Behind a robot's charging dock sits mains equipment that the public must not reach. This part closes it in.

Datum: underside and front face of the housing, seen from behind; x across, y up, z rearward.
- The front half is 342 × 164 mm, corner radii 24 at the top and 8 at the foot. Its rim ends at z = 8.
- A steel upright, 260 mm wide, enters from below and ends at y = 95.7; its rear face is z = 14. Screws pass it at (±116, 24) and (±116, 84) into the front half. Its 40 mm square window at (-72, 45), room for the inlet's leads, is fenced off by the front half.
- On it, centred at (45, 58), stands a power supply, 99 × 97 × 30 mm, losing up to 10 W into the steel. Its terminals lie in a step at its left end, x = -4.5 to 12.5, where it is 17 mm high and the screws 19.5: mains and earth below y = 84.5, low voltage above.
- A snap-in C14 inlet, cut-out 27.5 × 32 mm, for a 2.5 mm panel, goes at (-72, 45).
- A low-voltage board lies at the top, above y = 128. No loose mains lead may reach it.
- Spills and dropped clips are likely; room air up to 35 °C. Flame rating V0. 2,000 a year.

With spills and clips about, the safest housing has no opening but the inlet's and, underneath, the upright's. The steel upright takes the supply's heat, so I leave out vents; the temperature inside is to be tested.

The part is a shell of ABS V0, moulded toward its back, with 2.5 mm walls. The back comes out at 2.4 mm, which leaves the inlet's snaps 0.1 mm of play. It reaches z = 49, which leaves 2.6 mm behind the supply. Sides and top sweep in toward the back, which also frees them from the mould.

Two thin walls inside fence off the inlet and the mains terminals, one beside them at x = -100 and one above at y = 84.5. They come down to 0.5 mm from the upright and step over the supply, so a lead that works loose stays on the mains side.

Four wells let the screws clamp the shell against the upright and draw in the front half. The opening for the upright has 0.5 mm of room, and its sides lean 4 degrees, where core and cavity shut on each other.

A tongue guards the seam to the front half against spills. Plain rims would only butt, with a gap of 0.1 mm, and the nearest screws sit 80 mm below the top edge, so water on the top could seep in and run down to the supply. The tongue stands along this rim's inner edge at the sides and top, 1 mm thick and 3 mm long, and laps the front half by 2.9 mm. It ends at y = 10, below the inlet and the mains terminals.

I ask the front half's designer for a rebate to take it, without which the halves don't close: along the inner edge of that rim, from y = 9 up, 1.2 mm wide and 3.2 mm deep. That leaves the tongue 0.2 mm of play at its side and 0.3 mm at its tip.

CAD program (FreeCAD, mm):

```python
"""Dock back, on the brief's datum: z points rearward, so UP here means rearward, DOWN forward and FORE down.
It has no vents: the charger's heat leaves by the steel upright and the floor plate that it is bent from."""

import math
import FreeCAD as App
import Part
from FreeCAD import Vector

WALL = 2.5  # of the mouldings
DRAFT = 1.5
SHUT_OFF = 4  # the lean of an opening's edge, where cavity and core shut on each other
INSIDE_R = WALL / 2  # where two walls meet
PLATE_T = 2
DOCK_W = 342
DOCK_H = 164
DOCK_R = 24
DOCK_FOOT_R = 8
DOCK_FRONT_D = 8
DOCK_BACK = (22, 12, 50, 14, 49)  # straight side, radius, slope, radius, whole depth
UPRIGHT_Z = 12
UPRIGHT_HALF = 130
DOCK_SCREWS = [(x, y) for y in (24, 84) for x in (-116, 116)]
CHARGER_AT = (45, 58)
INLET_AT = (-72, 45)
DOCK_SEAT = UPRIGHT_Z + PLATE_T
BARRIER_T, BARRIER_X, BARRIER_Y = 1.2, (-100, 45), 84.5  # the wall between mains and low voltage
TONGUE_T, TONGUE_H, TONGUE_Y = 1, 3, 10  # along the rim's sides and top, from this y up; the front half needs a rebate for it
UP = Vector(0, 0, 1)
DOWN = Vector(0, 0, -1)
FORE = Vector(0, -1, 0)


def tan(degrees):
    return math.tan(math.radians(degrees))


def polar(r, degrees):
    return r * math.cos(math.radians(degrees)), r * math.sin(math.radians(degrees))


def outline(corners, z=0.0):
    """A closed wire at height z through corners (x, y, radius)."""
    marks = []
    for before, corner, after in zip(corners[-1:] + corners[:-1], corners, corners[1:] + corners[:1]):
        p, r = Vector(corner[0], corner[1], z), corner[2]
        if not r:
            marks.append([p])
            continue
        a = (Vector(before[0], before[1], z) - p).normalize()
        b = (Vector(after[0], after[1], z) - p).normalize()
        half = a.getAngle(b) / 2
        middle = (a + b).normalize()
        marks.append([p + a * (r / math.tan(half)), p + middle * (r / math.sin(half) - r), p + b * (r / math.tan(half))])
    edges = []
    for mark, following in zip(marks, marks[1:] + marks[:1]):
        if len(mark) == 3:
            edges.append(Part.Arc(*mark).toShape())
        if (mark[-1] - following[0]).Length > 1e-6:
            edges.append(Part.LineSegment(mark[-1], following[0]).toShape())
    return Part.Wire(edges)


def oblong(half, y0, y1, r, z=0.0, top_r=None):
    return outline([(half, y0, r), (half, y1, top_r or r), (-half, y1, top_r or r), (-half, y0, r)], z)


def pin(at, way, d, length, draft=0.0):
    """A round boss or hole that starts at diameter d and widens along way by draft."""
    if draft:
        return Part.makeCone(d / 2, d / 2 + length * tan(draft), length, at, way)
    return Part.makeCylinder(d / 2, length, at, way)


def pad(at, w, h, length, draft):
    """An oblong rib or pocket that starts at w x h and widens by draft, along z or, if length is negative, against it."""
    ends = [(0, 0), (length, abs(length) * tan(draft))]
    return Part.makeLoft([oblong(w / 2 + g, -h / 2 - g, h / 2 + g, 0, z) for z, g in ends], True, True).translated(at)


def back(width, height, top_r, foot_r, start, shape, inset):
    """The housing's bulging back, at a depth under its skin: sides and top sweep in, the underside stays flat."""
    straight, first_r, slope, last_r, depth = shape
    sin = lambda a: math.sin(math.radians(a))
    middle = (depth - start - straight - first_r * (sin(slope) - sin(DRAFT)) - last_r * (sin(72) - sin(slope))) / sin(90 - slope)
    runs = [(straight, 0), (first_r * math.radians(slope - DRAFT), slope - DRAFT), (middle, 0), (last_r * math.radians(72 - slope), 72 - slope)]
    heading = lambda s: DRAFT + sum(turn * min(max((s - sum(r[0] for r in runs[:k])) / length, 0), 1) for k, (length, turn) in enumerate(runs))
    step = sum(length for length, _ in runs) / 360
    sections, z, drawn = [], start, 0
    for k in range(361):
        if k % 20 == 0:
            u, v = polar(inset, heading(k * step))
            level = z - v - (k == 0) * inset
            growth = drawn * 0.2 - inset
            sections.append(oblong(width / 2 - drawn - u, (level - start) * tan(DRAFT) + inset, height - drawn - u, foot_r + growth, level, top_r + growth))
        u, v = polar(step, heading((k + 0.5) * step))
        z, drawn = z + u, drawn + v
    return Part.makeLoft(sections, True, False, False, 8)


def dock_back(inset):
    return back(DOCK_W, DOCK_H, DOCK_R, DOCK_FOOT_R, DOCK_FRONT_D + 0.1, DOCK_BACK, inset)


def rim_tongue():
    """The tongue that keeps spills out of the seam, still as a slab: the room inside leaves only its edge."""
    rim = DOCK_FRONT_D + 0.1
    ends = [(WALL - TONGUE_T - z * tan(DRAFT), rim + z) for z in (-TONGUE_H, 1)]
    return Part.makeLoft([oblong(DOCK_W / 2 - g, TONGUE_Y, DOCK_H - g, 0, z, DOCK_R - g) for g, z in ends], True, True)


def wells(places, seat, d, inset):
    """Screw wells that open to the back of the housing."""
    return [pin(Vector(x, y, seat + WALL - inset), UP, d + 1.6 * inset, 80, 1) for x, y in places]


def upright_notch():
    """The opening in the dock's underside for the plate's upright."""
    half, end = UPRIGHT_HALF + 0.5, DOCK_SEAT + 0.5
    mouth = half + end * tan(SHUT_OFF)
    corners = [(mouth, 0), (half, end), (-half, end), (-mouth, 0), (mouth, 0)]
    return Part.Face(Part.makePolygon([Vector(x, 4, z) for x, z in corners])).extrude(FORE * 64)


def mains_barrier():
    """Walls round the inlet and the mains terminals. They come down to the upright, and step over the charger's terminal block and case."""
    (x0, x1), start = BARRIER_X, CHARGER_AT[0] - CHARGER_SIZE[0] / 2 - 0.8
    foot, deep = DOCK_SEAT + 0.5, DOCK_BACK[-1] - DOCK_SEAT
    walls = pad(Vector((x0 + x1) / 2, BARRIER_Y, foot), x1 - x0, BARRIER_T, deep, 0.5)
    walls = walls.fuse(pad(Vector(x0, BARRIER_Y / 2, foot), BARRIER_T, BARRIER_Y + BARRIER_T, deep, 0.5)).removeSplitter()
    steps = ((start, TERMINAL_TOP - 2.5), (start + CHARGER_STEP, CHARGER_SIZE[2]))
    return walls.cut([pad(Vector(x + 50, BARRIER_Y, foot + high), 100, 10, -deep, 0.6) for x, high in steps])


INLET_CUT = (27.5, 32)
CHARGER_SIZE = (99, 97, 30)
CHARGER_STEP = 17
TERMINAL_TOP = 19.5

room = dock_back(WALL)
front = min(room.Faces, key=lambda f: f.CenterOfMass.z)
room = room.fuse(front.extrude(DOWN))  # past the tongue's tip
room = room.cut(wells(DOCK_SCREWS, DOCK_SEAT, 8, WALL))
room = room.makeFillet(INSIDE_R, max(room.Faces, key=lambda f: f.CenterOfMass.z).Edges)
room = room.cut(mains_barrier())

shell = dock_back(0).fuse(rim_tongue()).cut(room)
shell = shell.cut(wells(DOCK_SCREWS, DOCK_SEAT, 8, 0))
shell = shell.cut([pin(Vector(x, y, DOCK_SEAT), UP, 4, 3) for x, y in DOCK_SCREWS] + [upright_notch()])

# IEC 60320 C14
w, h = INLET_CUT
inlet = Part.Face(oblong(w / 2, -h / 2, h / 2, 2, DOCK_BACK[-1])).extrude(DOWN * 3)
shell = shell.cut(inlet.translated(Vector(INLET_AT[0], INLET_AT[1], 0)))

result = shell.removeSplitter()
Part.show(result)
```
